A servo moves a tail surface of a small airplane through a short link. This part joins the servo's arm to a bought clevis on the surface's horn.

- Arm: a 1.85 mm hole through a land 1 mm thick, 13.5 mm from the servo's axis.
- Clevis: its pin is 42 mm from the arm's hole at neutral. An M2 thread runs from 10 to 20 mm behind the pin.
- The arm's middle plane lies 3.2 mm to one side of the clevis's centreline.
- The loose arm can be threaded over the link before it goes on the servo.
- The servo stalls at 0.18 N m. At full throw its arm stands 29° from neutral, which leaves a lever of 11.8 mm, so the link pushes and pulls with up to 15.3 N.
- Play at the arm: no more than 0.1 mm.
- Neutral must be adjustable by at least 2 mm each way, by turning the clevis.
- Outdoor use, without paint.
- 20,000 a year, without a separate retainer at the arm.

With no retainer allowed, the wire has to hold itself in the arm. A Z-bend does that: the wire crosses the hole and bends again on the far side, away from the clevis, with a 4 mm straight tail.

I use 1.8 mm hard stainless spring wire, which leaves 0.05 mm of play in the hole and needs no coating. The bends have a 2.7 mm centreline radius. Between them 1 mm stays straight, the thickness of the arm's land, and the two legs lie 6.4 mm apart, which centres the arm 3.2 mm from the rod's line.

That offset bends the wire: 15.3 N x 3.2 mm on a section modulus of 0.57 mm³ is about 86 MPa, low for spring steel.

The rod ends 29 mm from the arm's hole, with 10 mm of rolled M2 thread. At neutral 7 mm of it sits in the clevis, and 3 mm remains for adjustment each way.

The model, in OpenSCAD:

```openscad
// Tail pushrod.

$fn = 96;
eps = 0.01;

RUDDER_Z = 2;
RUDDER_REACH = 42;
RUDDER_SERVO = -RUDDER_Z;
RUDDER_SEATS = [-0.5, -5];
HORN_HIGH = 10.5;

// pushrod; it ends short of the pin
WIRE = 1.8;
WIRE_M = 2;
WIRE_BEND = 2.7;
WIRE_HOOK = 4;
WIRE_THREAD = 10;
WIRE_SHORT = 13;

ARM_REACH = 13.5;
ARM_LAND = 1;
ROD_SIDE = ARM_LAND / 2 + WIRE_BEND;  // from the arm's middle to the pushrod

// From the servo arm's hole to the horn's.
rod_length = norm([RUDDER_REACH, RUDDER_SERVO - ARM_REACH - RUDDER_SEATS[1] + HORN_HIGH]);
rod_end = rod_length - WIRE_SHORT;

// z aft.
module along(y, x = 0) {
    translate([x, y, 0]) rotate([-90, 0, 0]) children();
}

// A quarter turn of wire about [x, y], counterclockwise from the angle start.
module bend(x, y, start) {
    translate([x, y, 0])
        rotate([0, 0, start])
            rotate_extrude(angle = 90)
                translate([WIRE_BEND, 0]) circle(d = WIRE);
}

module rod() {
    // shank
    along(WIRE_BEND - eps)
        cylinder(d = WIRE, h = rod_end - WIRE_THREAD - WIRE_BEND + 2 * eps);
    bend(-WIRE_BEND, WIRE_BEND, -90);

    // across the arm
    translate([-2 * ROD_SIDE + WIRE_BEND - eps, 0, 0])
        rotate([0, 90, 0])
            cylinder(d = WIRE, h = 2 * (ROD_SIDE - WIRE_BEND) + 2 * eps);
    bend(-2 * ROD_SIDE + WIRE_BEND, -WIRE_BEND, 90);

    // hook
    along(-WIRE_BEND - WIRE_HOOK, -2 * ROD_SIDE)
        cylinder(d = WIRE, h = WIRE_HOOK + eps);

    // M2, rolled
    along(rod_end - WIRE_THREAD)
        cylinder(d = WIRE_M, h = WIRE_THREAD);
}

rod();
```
